This part carries a robot arm on the front of a strain wave gear and turns through 132° with it; 90 a year. Depths run toward the motor from the front face of the bearing's inner ring, which is 25 mm in bore and 8 mm wide. A ring nut, M24 x 0.5 and 2.5 mm thick, clamps that ring from behind. The arm's back lies at −5.8, with a 32 mm pilot 4.5 mm deep, six M4 screws and a 3 mm dowel on a 25 mm circle. A lip seal for a 32 mm shaft runs between −4.3 and −0.3. The gear's cup seats at 10.8: bore 11, 2 mm thick, nine M3 screws on a 17 mm circle. A 9 x 4 mm bearing with a 0.6 mm spring washer sits inside, flush with that seat. Peak torque is 10 N m, with 10 N m of tilt.

Everything here must run true to one axis, so it is a single turned piece of C45, with collar, journal, spigot and small bore ground in one holding.

The 32 mm collar serves twice: its front end centres the arm and its back end is the seal's track. C45 can be induction hardened there, so the lips don't wear a groove. A 20° lead on the front edge eases the seal on, but it ends at 30.9 mm, and a 32 mm seal wants 29 mm or its lips can turn. So the seal goes on over a greased plastic cone that widens from 29 to 30.9 mm, centred in the 11 mm recess in front and with a hole for the arm's dowel, which already stands 3.5 mm out of that face.

The collar's rear face stops the bearing ring. The 25 mm journal ends 1.5 mm before the ring does and drops to a 23.2 mm relief, so the nut presses on the ring and never on the journal.

At 10 N m the cup's nine screws share 10/0.0085 = 1.2 kN, which friction between cup and seat carries: at 2 kN a screw it holds 9 x 2 x 0.15 = 2.7 kN. Their holes leave 1.6 mm of steel to the relief. The small bearing's bore is 6.6 mm deep from the spigot's end, with room for the spring washer.

CAD program (FreeCAD, mm):

```python
"""Output flange. Carries the arm in front and the flexspline behind. z runs toward the motor from the flange's own front face, which lies 10.3 mm in front of the bearing's inner ring. The collar is hardened under the seal's lips; collar, journal, spigot and bore are then ground in one holding"""

import math
import FreeCAD as App
import Part
from FreeCAD import Vector

PITCH = {2: 0.4, 2.5: 0.45, 3: 0.5, 4: 0.7, 5: 0.8, 6: 1}  # ISO metric coarse
PILOT_PLAY = 0.04  # off the diameter of a spigot
GEAR_PLAY = 0.01  # off the pilots of flexspline and wave generator
PRESS = 0.02  # between a ground pin or ring and the hole that it is pressed into
CLAMP_GAP = 0.3  # the ring nut stops so far short of the cup's seat, so that the cup rests on the flange alone
NIP = 0.1  # left under the retainer, a ring screwed to the front of the gear's housing, so that its screws always clamp the bearing's outer ring
LEAD = 0.5  # lead-in chamfer
EDGE = 0.3  # small chamfer
ROLLER_D = 25
ROLLER_B = 8
CUP_BOSS_T = 2
CUP_BORE = 11
CUP_CIRCLE = 17
PILOT_BEARING = {"outside": 9, "width": 4}  # 684
SPRING_ROOM = 0.6
NOSE_OUT = 10
NOSE_RELIEF = 0.1  # off the housing's front face, so that the retainer also clamps a bearing of the least width that ISO 492 allows
RETAINER_NIP = NIP + NOSE_RELIEF
PIN_D = 3
RETAINER_T = 3
RETAINER_SPIGOT = 2.3
COLLAR_D = 32
COLLAR_SINK = 4.5
COLLAR_RECESS = (11, 3)
SEAL_LEAD_L, SEAL_LEAD_ANGLE = 1.5, 20  # eases the seal's lips onto the collar
HUB_CIRCLE = 25
HUB_THREAD, CUP_THREAD, CUP_SCREWS, HUB_PIN_IN = 5.6, 7, 9, 4.5
RING_THREAD = 24
RING_RELIEF = (23.2, 1.5)
RING_T = 2.5
ARM_GAP = 0.5
AT_HOUSING = NOSE_RELIEF - NOSE_OUT
AT_RETAINER = AT_HOUSING - RETAINER_NIP - RETAINER_T
AT_ARM = AT_RETAINER - ARM_GAP
AT_OUTPUT = AT_ARM - COLLAR_SINK
AT_ROLLER = AT_RETAINER + RETAINER_T + RETAINER_SPIGOT
AT_RING = AT_ROLLER + ROLLER_B
AT_CUP = AT_RING + RING_T + CLAMP_GAP
AT_PILOT = AT_CUP - PILOT_BEARING["width"]
AT_BOSS = AT_CUP + CUP_BOSS_T
UP, DOWN = Vector(0, 0, 1), Vector(0, 0, -1)


def turned(point, degrees):
    c, s = math.cos(math.radians(degrees)), math.sin(math.radians(degrees))
    return (point[0] * c - point[1] * s, point[0] * s + point[1] * c)


def circle_of(diameter, count, first=0):
    return [turned((diameter / 2, 0), first + k * 360 / count) for k in range(count)]


CUP_HOLES = circle_of(CUP_CIRCLE, CUP_SCREWS)
HUB_HOLES = circle_of(HUB_CIRCLE, 6, 30)
HUB_PIN = (HUB_CIRCLE / 2, 0)


def drill_depth(size, thread):
    """How deep a blind thread is drilled at full diameter."""
    return thread + 1.6 * PITCH[size]


def tapped(size, thread, point, direction):
    """A blind tapped hole, from point along direction."""
    drilled = Part.makeCylinder((size - PITCH[size]) / 2, drill_depth(size, thread), point, direction)
    return drilled.fuse(Part.makeCylinder(size / 2, thread, point, direction))


def half_section(*corners):
    """Half of a turned piece in the XZ plane, from corners (diameter, z) or (diameter, z, chamfer)."""
    points = [Vector(c[0] / 2, 0, c[1]) for c in corners]
    outline = []
    for k, (corner, p) in enumerate(zip(corners, points)):
        sides = (points[k - 1], points[(k + 1) % len(points)])
        outline += [p + (q - p).normalize() * corner[2] for q in sides] if len(corner) > 2 else [p]
    return Part.Face(Part.makePolygon(outline + [outline[0]]))


collar, ring, seat, end, floor = [z - AT_OUTPUT for z in (AT_ROLLER, AT_RING, AT_CUP, AT_BOSS, AT_PILOT - SPRING_ROOM)]
outside, spigot, (neck, relief) = COLLAR_D - PILOT_PLAY, CUP_BORE - GEAR_PLAY, RING_RELIEF
nose = outside - 2 * SEAL_LEAD_L * math.tan(math.radians(SEAL_LEAD_ANGLE))
section = half_section((COLLAR_RECESS[0], 0, EDGE), (nose, 0), (outside, SEAL_LEAD_L), (outside, collar),
                       (ROLLER_D, collar), (ROLLER_D, ring - relief, EDGE),  # h6, and shorter than the ring
                       (neck, ring - relief), (neck, ring), (RING_THREAD, ring), (RING_THREAD, seat, EDGE), (spigot, seat), (spigot, end, EDGE),
                       (PILOT_BEARING["outside"], end, EDGE), (PILOT_BEARING["outside"], floor), (0, floor), (0, COLLAR_RECESS[1]), COLLAR_RECESS)
flange = section.revolve(Vector(0, 0, 0), UP, 360)
holes = [tapped(4, HUB_THREAD, Vector(*p, 0), UP) for p in HUB_HOLES]
holes.append(Part.makeCylinder((PIN_D - PRESS) / 2, HUB_PIN_IN + LEAD, Vector(*HUB_PIN, 0), UP))
holes += [tapped(3, CUP_THREAD, Vector(*p, seat), DOWN) for p in CUP_HOLES]

result = flange.cut(holes).removeSplitter()
Part.show(result)
```
